This frame ties an aircraft's wing centre box to the fuselage skin. At a 3.8 g pull-out up to 16 kN passes between them. We need 12 a year.

Datum: centre line, at the wing's reference height; sizes in mm. The skin's inside is about 650 wide and 740 high here. Its openings for the wings, from heights -66.5 to 18.5, reach 3.5 past the frame's front face. The box's rear plate lies flat on the frame. It has M8 bolts at ±132, heights 27.3 and -75.3. Wing pins at ±45 and ±165, height -24, have heads and washers 30 across that must bear on the box itself. So must two parachute lugs, 15 thick, at ±104, from -87.3 to 45.3.

A fuel tank, 512 x 422 with 101 corners, passes through at height -340 with 12 of foam round it, on a floor 300 wide and 6 thick. Also passing: 20 square tubes at ±228, height -110; cables at ±292, heights -300, -340 and -380; a vent hose of 8 at height 84. Petrol vapour is possible.

Everything here lies in one plane, so a flat plate does the job: 6 mm of 7075-T6, laser-cut and anodised for the glue. With 12 a year, no forming tool is worth having.

The outline follows the skin and is bonded to it all round. Some 2.3 m of edge, 6 mm wide, carries 16 kN at a mean of about 1.2 MPa. The flanks take most of it, at about twice the mean, 2.3 MPa. At the wings' openings only 2.5 mm of the edge meets skin, which makes it up to 5.6 MPa. Toughened epoxy bears over 20 MPa.

Pin heads and lugs must bear on the box, so the plate steps aside. The pins get 32 mm holes, which clear the 30 mm washers, and the lugs get slots 15.3 mm wide. Only the four outer bolts clamp the frame, through 9 mm holes.

The tank's window is 536 x 446 mm, which leaves the 12 mm for foam, with a notch below for the floor. The square tubes fit with a 0.15 mm glue line a side. Cable holes are 22 and 14 mm for grommets. The hose has 14 mm too, with the same grommet as the cables: a bare 12 mm hole would leave it 2 mm from an edge that can chafe it until it leaks vapour.

What remains is lightened by windows with rounded corners, which leave bars and lands of about 10 mm.

Anodising and glue alone would insulate the plate, and a static spark from it could light petrol vapour. So a 20 mm circle round the lower bolt hole at -132 is masked from the anodising on the rear face, and conversion-coated. The nut there ties the plate to that bolt, which carries the earth lead.

The part in CadQuery (millimetres):

```python
"""Spar frame. The parachute's lugs and the wing pins' heads pass through it, to bear on the box's rear plate."""

import math
import cadquery as cq

PORT, STARBOARD = 1, -1
SIDES = (PORT, STARBOARD)

HULL_WALL = 0.8
BOND = 0.15
GROMMET = 14
BIG_GROMMET = 22
DRAFT = math.tan(math.radians(1.5))  # of the halves at their parting
FRAME = 6
FRAME_BAR = 10
HULL_ROWS = [
    (0, 1, 693, 695, 694, 0, 2),
    (15, 36, 662, 731, 695, 0.05, 2),
    (60, 73, 641, 787, 699, 0.12, 2.1),
    (160, 126, 629, 860, 714, 0.2, 2.3),
    (350, 195, 627, 967, 750, 0.26, 2.6),
    (620, 252, 641, 1083, 797, 0.27, 2.8),
    (950, 292, 665, 1210, 852, 0.24, 2.9),
    (1300, 315, 695, 1328, 911, 0.18, 2.9),
    (1700, 325, 730, 1436, 974, 0.08, 2.9),
    (2100, 326, 761, 1502, 1034, 0, 2.8),
    (2500, 315, 795, 1537, 1098, -0.08, 2.7),
    (2800, 294, 852, 1552, 1165, -0.1, 2.4),
    (3050, 260, 958, 1560, 1248, -0.1, 2.2),
    (3250, 200, 1112, 1564, 1345, -0.06, 2),
    (3440, 102, 1354, 1562, 1458, 0, 2),
]
WING_ANGLE = math.radians(7.5)  # the wing's y rises aft by it; its z leans forward as much
WING = cq.Plane((0, 2200, 1400), (1, 0, 0), (0, -math.sin(WING_ANGLE), math.cos(WING_ANGLE)))
STUB_H = -24
STUB_DEPTH = 82
WING_PINS = (45, 165)
WING_PIN = 20
CHEEK_SIZE, BAR_SIZE, BOX_BOLTS = (390, 124, 8), (31, 20, 290), (-132, -104, 104, 132)  # centre box
BRIDLE_EYE, BRIDLE_LUG = (78, 18, 10.5), (15, 32, 12)  # the parachute's lugs: their eye's place aft, radius, hole; thick, deep, past the lower bolt
LONGERON_AT, LONGERON = (228, -110), (20, 2)  # the square tubes: x, height; side, wall
TANK_SIZE = (512, 422)
TANK_H = -340
TANK_R = 101
FLOOR_HALF = 150
LINER = 12
VENT_HOLE = (0, 84, GROMMET)
SIDE_LOOMS = [(292, TANK_H, BIG_GROMMET), (292, TANK_H + 40, GROMMET), (292, TANK_H - 40, GROMMET)]  # engine loom, generator, starter


def smooth(rows):
    """The natural cubic spline through rows (t, values...), as a function of t."""
    ts, columns = [r[0] for r in rows], []
    for values in list(zip(*rows))[1:]:
        gain, bend = [0] * len(ts), [0] * len(ts)
        for k in range(1, len(ts) - 1):
            before, after = ts[k] - ts[k - 1], ts[k + 1] - ts[k]
            pivot = 2 * (before + after) - before * gain[k - 1]
            turn = 6 * ((values[k + 1] - values[k]) / after - (values[k] - values[k - 1]) / before)
            gain[k], bend[k] = after / pivot, (turn - before * bend[k - 1]) / pivot
        for k in range(len(ts) - 2, 0, -1):
            bend[k] -= gain[k] * bend[k + 1]
        columns.append((values, bend))

    def at(t):
        k = min(max(sum(start <= t for start in ts) - 1, 0), len(ts) - 2)
        h = ts[k + 1] - ts[k]
        q = (t - ts[k]) / h
        p = 1 - q
        return [p * v[k] + q * v[k + 1] + ((p**3 - p) * m[k] + (q**3 - q) * m[k + 1]) * h * h / 6 for v, m in columns]

    return at


def spread(a, b, count):
    return [a + (b - a) * k / (count - 1) for k in range(count)]


def solve(f, a, b):
    """Where f passes zero between a and b."""
    rising = f(a) < f(b)
    for _ in range(26):
        a, b = ((a + b) / 2, b) if (f((a + b) / 2) < 0) == rising else (a, (a + b) / 2)
    return (a + b) / 2


def normal(surface, a, b):
    return (surface(a + 0.01, b) - surface(a - 0.01, b)).cross(surface(a, b + 1e-4) - surface(a, b - 1e-4)).normalized()


def under(surface, depth):
    """The surface that lies so deep under this one."""
    return lambda a, b: surface(a, b) - normal(surface, a, b) * depth


def section(surface, plane, thick, marks, bounds):
    """Points in the plane's coordinates that keep a plate of this thickness inside a surface. For each mark b, a is sought within bounds."""
    points = []
    for b in marks:
        places = [solve(lambda a: (surface(a, b) - plane.origin).dot(plane.zDir) - face, *bounds) for face in (-thick / 2, thick / 2)]
        points.append([plane.toLocalCoords(surface(a, b)) for a in places])
    found = []
    for k, (p, q) in enumerate(points):
        run = points[min(k + 1, len(points) - 1)][0] - points[max(k - 1, 0)][0]
        out = cq.Vector(run.y, -run.x, 0).normalized()
        found.append(cq.Vector(p.x, p.y, 0) + out * min(0, (q - p).dot(out)))
    return found


def oval(angle, power):
    """Sine and cosine stretched onto a superellipse."""
    s, c = math.sin(angle), math.cos(angle)
    k = (abs(s) ** power + abs(c) ** power) ** (-1 / power)
    return s * k, c * k


def circle_of(radius, count):
    return [(radius * math.cos(2 * math.pi * k / count), radius * math.sin(2 * math.pi * k / count)) for k in range(count)]


def clipped(points, way, limit):
    """What of a convex polygon lies short of the limit, along a way."""
    kept = []
    for p, q in zip(points, points[1:] + points[:1]):
        a, b = (v[0] * way[0] + v[1] * way[1] - limit for v in (p, q))
        kept += [p] if a <= 0 else []
        kept += [tuple(u + (v - u) * a / (a - b) for u, v in zip(p, q))] if a * b < 0 else []
    return kept


def enclosed(points):
    """A polygon's area; negative if it runs clockwise."""
    return sum(p[0] * q[1] - p[1] * q[0] for p, q in zip(points, points[1:] + points[:1])) / 2


def rim_of(x, y, wide, high, radius=0.0):
    """Points on the corners of a rectangle, which may be round."""
    turns = spread(0, math.pi / 2, 4 + int(radius * math.pi / 2 / 12))
    return [
        (x + i * (wide / 2 - radius + radius * math.cos(turn)), y + j * (high / 2 - radius + radius * math.sin(turn)))
        for i, j in ((1, 1), (-1, 1), (-1, -1), (1, -1))
        for turn in turns
    ]


def lightening(rim, bar, corner, xs, ys, holes, solid):
    """Windows within a convex rim, less the corner radius all round. They leave a rim, bars at xs and ys, and a land round each hole and each solid's points."""
    room = [(5000 * i, 5000 * j) for i, j in ((1, 1), (-1, 1), (-1, -1), (1, -1))]
    for p, q in zip(rim, rim[1:] + rim[:1]):
        out = (q[1] - p[1]) / math.dist(p, q), (p[0] - q[0]) / math.dist(p, q)
        room = clipped(room, out, p[0] * out[0] + p[1] * out[1] - bar - corner)
    lands = [([(x, y)], d / 2) for x, y, d in holes] + [(points, 0) for points in solid]
    columns = [None, *(((1, 0), x) for x in xs), None]
    rows = [None, *(((0, 1), y) for y in ys), None]
    cells, ways = [], circle_of(1, 24)
    for sides in ((a, b, c, d) for a, b in zip(columns, columns[1:]) for c, d in zip(rows, rows[1:])):
        cell = room
        for sign, side in zip((-1, 1, -1, 1), sides):
            cell = clipped(cell, [sign * v for v in side[0]], sign * side[1] - bar / 2 - corner) if side else cell
        for points, r in lands:
            cell = max((clipped(cell, way, min(x * way[0] + y * way[1] for x, y in points) - r - bar - corner) for way in ways), key=lambda c: round(enclosed(c), 3))
        while len(cell) > 3:  # corners that add next to nothing go
            gain, k = min((enclosed([cell[k - 2], cell[k - 1], cell[k]]) / max(math.dist(cell[k - 2], cell[k]), 1e-6), k) for k in range(len(cell)))
            if gain > 0.7:
                break
            cell.pop(k - 1)
        if enclosed(cell) > 90 and enclosed(cell) > 1.2 * max(math.dist(cell[0], p) for p in cell):
            cells.append(cell)
    return cells


def mirrored(places):
    return sorted({way * v for v in places for way in (1, -1)})


hull_rows = smooth([(math.sqrt(r[0]), *r[1:]) for r in HULL_ROWS])


def hull(y, b):
    """The fuselage's port half; b runs from the belly (0) to the crown (1)."""
    wide, belly, crown, mid, narrow, full = hull_rows(math.sqrt(max(y, 0)))
    out, down = oval(math.pi * b, full if b < 0.5 else 2)
    out *= wide * (1 - narrow * down**2 * (b > 0.5))
    return cq.Vector(out, y, mid - down * ((mid - belly if b < 0.5 else crown - mid) - DRAFT * out))


FRAME_C = BAR_SIZE[0] / 2 + CHEEK_SIZE[2] + FRAME / 2
BAR_H = [STUB_H + way * (STUB_DEPTH + BAR_SIZE[1] + 0.6) / 2 for way in (1, -1)]
FLOOR_H = TANK_H - TANK_SIZE[1] / 2 - LINER - FRAME / 2


def pairs(holes):
    return [(side * x, y, d) for x, y, d in holes for side in SIDES]


# A frame that fits inside the fuselage, in its own plane, whose x is lateral
plane = cq.Plane(WING.toWorldCoords((0, FRAME_C, 0)), (1, 0, 0), WING.yDir * -1)
half = section(under(hull, HULL_WALL + BOND), plane, FRAME, spread(0.004, 0.996, 49), (plane.origin.y - 200, plane.origin.y + 200))
port = [(p.x, p.y) for p in half]
starboard = [(-x, y) for x, y in port[::-1]]
side_rim = [(p.x, p.y) for p in cq.Edge.makeSpline(half).positions(spread(0, 1, 40))]
rim = side_rim + [(-x, y) for x, y in side_rim[::-1]]

# Round the tank's liner, with a notch for its floor
tank = (0, TANK_H, *(size + 2 * LINER for size in TANK_SIZE), TANK_R + LINER)
notch = (0, FLOOR_H, 2 * FLOOR_HALF + 2 * BOND, FRAME + 2 * BOND)

longerons = [(side * LONGERON_AT[0], LONGERON_AT[1], *[LONGERON[0] + 2 * BOND] * 2) for side in SIDES]
top, foot = BAR_H[0] + BRIDLE_EYE[1], BAR_H[1] - BRIDLE_LUG[2]
slots = [(x, (top + foot) / 2, BRIDLE_LUG[0] + 2 * BOND, top - foot + 2 * BOND) for x in BOX_BOLTS[1:3]]
holes = [
    *pairs((x, STUB_H, WING_PIN + 12) for x in WING_PINS),
    *((x, h, 9) for x in (BOX_BOLTS[0], BOX_BOLTS[-1]) for h in BAR_H),
    *pairs(SIDE_LOOMS),
    VENT_HOLE,
]
corner = min(FRAME_BAR, 6) / 2 + 1
cells = lightening(
    rim,
    FRAME_BAR,
    corner,
    mirrored((0, BOX_BOLTS[-1], 210)),
    (-500, -400, -280, -190, BAR_H[1], BAR_H[0]),
    holes,
    [rim_of(*tank) + rim_of(*notch), *(rim_of(*window) for window in longerons + slots)],
)

# Anodised, but for a 20 circle round the bolt hole at (-132, -75.3) on the rear face (z = -3): conversion-coated, it earths the plate through the nut
frame = cq.Workplane("XY").spline(port).lineTo(*starboard[0]).spline(starboard).close().extrude(FRAME / 2, both=True)
frame = frame.cut(cq.Workplane("XY", origin=(0, TANK_H, 0)).box(tank[2], tank[3], FRAME).edges("|Z").fillet(tank[4]))
for x, y, wide, high in [notch, *longerons, *slots]:
    frame = frame.cut(cq.Workplane("XY", origin=(x, y, 0)).box(wide, high, FRAME))
for cell in cells:
    frame = frame.cut(cq.Workplane("XY", origin=(0, 0, -FRAME / 2)).polyline(cell).close().offset2D(corner).extrude(FRAME))
for x, y, d in holes:
    frame = frame.cut(cq.Workplane("XY", origin=(x, y, 0)).cylinder(FRAME, d / 2))

result = frame
```
